The hand lever and links of a boring machine are 5 mm steel plates, powder coated, with 12 mm holes at their pivots. Each pivot needs a part that lets the plate swing freely while an M8 screw through it is tightened fully, to about 17 kN, so that it can't work loose. Measured from the fixed face behind, the plate must run 1 mm clear. The screw's head or washer, at least 14 mm across, closes the other side and has a small fillet under it. The plate loads a pivot with up to 640 N and swings through some 45 degrees each stroke, in wood dust. There are six pivots to a machine, so 6,000 parts a year.

A screw can't both clamp hard and leave a plate free unless something else takes the clamping force. This flanged bush does. It is 6.6 mm long: a 1 mm flange that spaces the plate off the face behind, 5 mm for the plate, and 0.6 mm of end play, part of which the powder coat uses up.

The body is 11.9 mm in a 12 mm hole. At 640 N the plate presses on it with 640 / (11.9 x 5) = 11 MPa, low enough for a greased steel joint. The 0.1 mm of play leaves no room for powder coat in the hole: at some 0.08 mm a side it would close the hole to 11.84 mm, and the bush would not go in. The plates' designer is therefore asked to have all six pivot holes plugged while the plates are coated, which keeps them bare and 12 mm wide. A thinner body would go into a coated hole, but it would run on the coat and grow slack as that wore away.

The bore is 8.2 mm, opened to 9 mm at the mouth to clear the fillet under the screw's head. That mouth is the weakest section: 17,000 N over 47.6 mm² is 357 MPa, below the roughly 400 MPa yield of drawn 11SMnPb30 bar.

The bush is turned, tumbled and zinc plated.

The part in OpenSCAD (millimetres):

```openscad
// Pivot bush.

$fn = 96;

BUSH_HOLE = 12;
BUSH_BORE = 8.2;
BUSH_PLAY = 0.1;
BUSH_FLANGE = 1;
BUSH_L = 6.6;  // 0.6 of end play, less the plate's coat
PIVOT_BUSH_D = BUSH_HOLE - BUSH_PLAY;  // for a bare hole, plugged while the plate is coated
PIVOT_BUSH_FLANGE_D = 16;
BUSH_MOUTH = 0.4;  // clears the fillet under the screw's head

module bush(d, bore, flange_d, length) {
    rotate_extrude()
        polygon([
            [bore / 2, 0],
            [flange_d / 2, 0],
            [flange_d / 2, BUSH_FLANGE],
            [d / 2, BUSH_FLANGE],
            [d / 2, length],
            [bore / 2 + BUSH_MOUTH, length],
            [bore / 2, length - BUSH_MOUTH]
        ]);
}

bush(d = PIVOT_BUSH_D, bore = BUSH_BORE, flange_d = PIVOT_BUSH_FLANGE_D, length = BUSH_L);
```
